An encoder in the back of a servo motor needs a lid that keeps out dust and splashes and can be taken off for service. The lid rests on four metal stops, 6 mm across, whose faces are the datum plane. M4 button screws hold it there at (±28, 34) and (±37.5, -22.5) mm from the shaft axis, y up. A sponge gasket fills the 1 mm between this plane and the rim. The rim's outer corners, mirrored left and right, are (16.8, -43.2), (16.8, -34.8), (30, -27.1), (43.2, -27.1), (42.7, 16.8), (33.8, 16.8) and (33.8, 45.6). The encoder is 49 mm across and centred on the axis; it stands 2 mm behind the datum plane. The lid must be earthed through its screws. Yearly need: 5,000.

Only the encoder stands proud, so a flat sheet with one round bulge does the job.

I take 1.2 mm DC01, blanked, drawn and pierced. The bulge is 4.5 mm high, which leaves 2.5 mm over the encoder. It is 62 mm across at its base and 54 mm at its top. The sloped side and the 3.6 mm inner radii make it an easy draw.

The outline follows the rim 0.4 mm inside its edge, so a small shift does not leave the lid standing out. Its top edge lies 1 mm below the top of the rim. The 4.5 mm holes give the M4 screws play.

Black paint protects the steel, but the screw seats stay bare so that the screws carry the earth.

The model, in OpenSCAD:

```openscad
// Rear cover.

$fn = 96;
eps = 0.01;

FRAME = 88.8;
HALF = FRAME / 2;
M4_CLEAR = 4.5;
ARM_HALF = 28.3;
BELL_L = 36;
EAR_T = 3;
BELL_DRAFT = 2;
BELL_VEE = 0.5;  // how far the rim's sides draw in on the way up to the shoulder
BELL_TAPER = (BELL_L - EAR_T) * tan(BELL_DRAFT);
DECK_HALF = 35;
SHOULDER_Y = 18;
WAIST_Y = -35.5;
COVER_SCREWS = [for (p = [[28, 34], [37.5, -22.5]], side = [-1, 1]) [side * p.x, p.y]];
COVER_T = 1.2;
COVER_INSET = 0.4;
COVER_TOP = 44.6;
COVER_R = 5;
BULGE_H = 4.5;
BULGE_BASE_D = 62;
BULGE_TOP_D = 54;
BULGE_R = 3.6;

function reversed(list) = [for (i = [len(list) - 1 : -1 : 0]) list[i]];

// The right half of an outline, from the bottom up, and its mirror image.
function both_sides(half) = concat(half, [for (c = reversed(half)) [-c.x, c.y, c[2]]]);

function unit(v) = v / norm(v);

// The points that round the corner p, between its neighbours a and b, to the radius r.
function corner_arc(a, p, b, r) =
    let (
        come = unit(p - a),
        go = unit(b - p),
        turn = atan2(cross(come, go), come * go),
        way = sign(turn),
        centre = p - come * r * tan(abs(turn) / 2) + way * r * [-come.y, come.x],
        start = atan2(come.y, come.x) - 90 * way,
        steps = max(2, ceil($fn * abs(turn) / 360))
    )
    [for (i = [0 : steps])
        let (angle = start + turn * i / steps)
        centre + r * [cos(angle), sin(angle)]];

// A closed outline through corners [x, y, radius].
module outline(corners) {
    n = len(corners);
    xy = [for (c = corners) [c.x, c.y]];
    polygon([
        for (i = [0 : n - 1])
            each corners[i][2] > 0
                ? corner_arc(xy[(i + n - 1) % n], xy[i], xy[(i + 1) % n], corners[i][2])
                : [xy[i]]
    ]);
}

// The rear bell's outline where its draft begins, moved in by less; BELL_TAPER brings it to the rim, which the lid closes. The top edge stays at the height top.
module bell_outline(less, top, top_radius) {
    floor_x = HALF - BELL_VEE;
    offset(delta = -less)
        outline(both_sides([
            [SHOULDER_Y, -HALF, 4],
            [SHOULDER_Y, WAIST_Y, 4],
            [ARM_HALF + 2, -ARM_HALF, 4],
            [HALF, -ARM_HALF, 3],
            [floor_x, SHOULDER_Y, 4],
            [DECK_HALF, SHOULDER_Y, 3],
            [DECK_HALF, top + less, top_radius + less]
        ]));
}

// A face of the drawn cover, from the axis outward: 0 is the inner one, COVER_T the outer.
function cover_face(depth) =
    let (shift = (COVER_T - depth) * tan(atan2(BULGE_H, (BULGE_BASE_D - BULGE_TOP_D) / 2) / 2))
    [
        [0, -BULGE_H - depth, 0],
        [BULGE_TOP_D / 2 - shift, -BULGE_H - depth, BULGE_R + depth],
        [BULGE_BASE_D / 2 - shift, -depth, BULGE_R + COVER_T - depth],
        [FRAME, -depth, 0]
    ];

module cover() {
    difference() {
        intersection() {
            rotate_extrude($fn = 360)
                outline(concat(cover_face(COVER_T), reversed(cover_face(0))));
            translate([0, 0, -BULGE_H - COVER_T - eps])
                linear_extrude(BULGE_H + COVER_T + 2 * eps)
                    bell_outline(BELL_TAPER + COVER_INSET, COVER_TOP, COVER_R);
        }
        for (p = COVER_SCREWS)
            translate([p.x, p.y, -COVER_T - eps])
                cylinder(d = M4_CLEAR, h = COVER_T + 2 * eps);
    }
}

cover();
```
